A tape reel on a coil winder turns on a shaft, and this part is the shaft's bearing. It also houses the light friction that keeps the tape from running off. Distances are from the arm's inner face, away from the reel.

- Arm: 10 mm thick, with a 20 mm hole and an M4 screw pressing on the part from the side.
- Shaft: stainless, 9.96 mm, turned slowly by hand-drawn tape.
- On the reel's side, a plastic washer of 19 mm runs against the part's end, flush with the arm.
- On the other side a knob turns with the shaft, its face 25 mm from the arm. A spring 16 mm across, set to 16 mm length, pushes the knob away and presses on a second such washer, 1 mm thick. The spring should be hidden.
- About 10 N from tape and weight, outside the arm.
- No regular oiling; 500 a year.

Stainless steel turning slowly and almost dry runs well in brass, so the whole part is brass C360, turned from bar and chromed outside. That saves a separate bush.

A spigot of 19.96 mm fills the arm's hole and ends flush with it, where the washer runs. Behind the arm the body grows to 38 mm, which gives a shoulder against the arm. It is 24 mm long and so leaves 1 mm to the turning knob.

From the knob's side a pocket, 20 mm wide and 16 mm deep, takes the second washer and all but the last millimetre of the spring. The knob covers its mouth.

The 10 mm bore keeps 34 − 16 = 18 mm of bearing length, 10 of it inside the arm, close to the load. Both ends have 0.5 mm chamfers.

CAD program (build123d, mm):

```python
"""Reel barrel."""

from build123d import *

SLIP = 0.04  # taken off a shaft that slides into its bore
ARM_T = 10
BARREL_D, BARREL_L, BARREL_SPIGOT, BARREL_POCKET = 38, 24, 20, (20, 16)
REEL_SHAFT_D = 10


def seat(origin, normal, x_dir=None):
    return Plane(origin=origin, z_dir=normal, x_dir=x_dir or ((0, 1, 0) if normal[0] else (1, 0, 0))).location


def down(z, at=(0, 0)):
    return seat((*at, z), (0, 0, -1))


def turned(*steps, bore=0, start=0):
    """Half section about z: each step is (diameter, length), or (diameter, diameter, length) for a cone."""
    line, z = [(bore / 2, start)], start
    for *d, length in steps:
        line += [(d[0] / 2, z), (d[-1] / 2, z + length)]
        z += length
    with BuildSketch(Plane.XZ) as section:
        Polygon(*dict.fromkeys([*line, (bore / 2, z)]), align=None)
    return section.sketch


def drill(places, d, depth):
    """Holes that go in against the z of each place."""
    with Locations(*places):
        Cylinder(d / 2, depth, align=(Align.CENTER, Align.CENTER, Align.MAX), mode=Mode.SUBTRACT)


def break_ends(part, c=0.5):
    ends = part.edges().filter_by(GeomType.CIRCLE).group_by(Axis.Z)
    chamfer(ends[0] + ends[-1], c)


with BuildPart() as barrel:
    revolve(turned((BARREL_D, BARREL_L), (BARREL_SPIGOT - SLIP, ARM_T), bore=REEL_SHAFT_D, start=-BARREL_L))
    drill([down(-BARREL_L)], *BARREL_POCKET)  # room for the drag spring
    break_ends(barrel)

result = barrel.part
```
